- Job: give the bolts of a robot's lifting column a firm hold under the 5 mm steel deck of a welded plinth.
- Datum: x from the plinth's front, y from the long beam's inner face toward the middle, depth from the deck's underside.
- The part is welded to deck and beam.
- Lift bolts, M12, from above: x 880, 1075, 1175; y 56. They reach 20 mm deep.
- Motor plate bolts, M8, from above: x 1227.4, 1271.4; y 56. They reach 13 mm deep.
- Belt guard screws, M6, from below: x 960, 1120; y 59.
- Cover screws, M5, stand 1 mm out of the deck's underside at x 860, 1040, 1120, 1260; y 8.
- A service opening in the deck begins at y 85 and must stay free.
- Load: 2000 N m of tipping, which pulls one M12 bolt with up to 4.5 kN.
- The other side of the plinth is a mirror image. 400 a year, for both sides.

The deck alone would give an M12 bolt fewer than three turns of thread. A 20 mm bar of S235 gives eleven, and at 4.5 kN the thread is lightly loaded. The same steel as deck and beam welds without trouble.

The bar is laser-cut from plate and tapped in a jig. It runs from x 835 to 1295, past the outermost bolts, and is 72 wide. That leaves 10 mm of steel beside the M12 threads and keeps the edge 13 mm short of the service opening.

Four notches, 20 wide and 20 deep, are cut into the edge that lies against the beam. The tips of the cover screws stand in them; without them the screws would strike the bar before they were tight.

All threads go right through. The bar therefore has no upper or lower face, and turned over it fits the other side of the plinth. One blank and one tapping jig serve both.

The part in CadQuery (millimetres):

```python
"""Seat bar."""

import cadquery as cq

AXIS_X = 955  # J1 and the ball screw, from the plinth's front
BEAM_W = 80
BEAM_Y = 225
GUARD_HALF = 110
GUARD_SCREWS = (960, 1120)
SEAT_END, SEAT_W, SEAT_T = 1295, 72, 20  # bars under the deck that take the lift's bolts
MIDDLE_SCREWS = (860, 1040)
REAR_SCREWS = (1120, 1260)
BED_X = (835, 1200)
BOLT_Y = 129
BED_BOLTS = [(x, BOLT_Y) for x in (880, 1075, 1175)]
BELT_SPAN = 294.4
SERVO_X = AXIS_X + BELT_SPAN
MOTOR_BOLTS = [(SERVO_X + along * 22, BOLT_Y) for along in (-1, 1)]
GUARD_SCREW_Y = GUARD_HALF + 16


def blank_seat_bar():
    """y = 0 lies against the long beam, and the plinth's middle is toward -y: the brief's y has the opposite sign here. Either face, z = 0 or z = SEAT_T, may lie against the deck."""
    edge = BEAM_Y - BEAM_W / 2
    bar = (
        cq.Workplane("XY")
        .box(SEAT_END - BED_X[0], SEAT_W, SEAT_T, centered=False)
        .translate((BED_X[0], -SEAT_W, 0))
        .edges("|Z and <Y")
        .chamfer(5)
    )
    # Threads are plain, at their major diameter.
    return (
        bar.faces(">Z")
        .workplane(origin=(0, 0, SEAT_T))
        .pushPoints([(x, 0) for x in MIDDLE_SCREWS + REAR_SCREWS])  # clear of the covers' screws
        .slot2D(40, 20, 90)
        .cutThruAll()
        .pushPoints([(x, y - edge) for x, y in BED_BOLTS])
        .hole(12)
        .pushPoints([(x, y - edge) for x, y in MOTOR_BOLTS])
        .hole(8)
        .pushPoints([(x, GUARD_SCREW_Y - edge) for x in GUARD_SCREWS])
        .hole(6)
    )


result = blank_seat_bar()
```
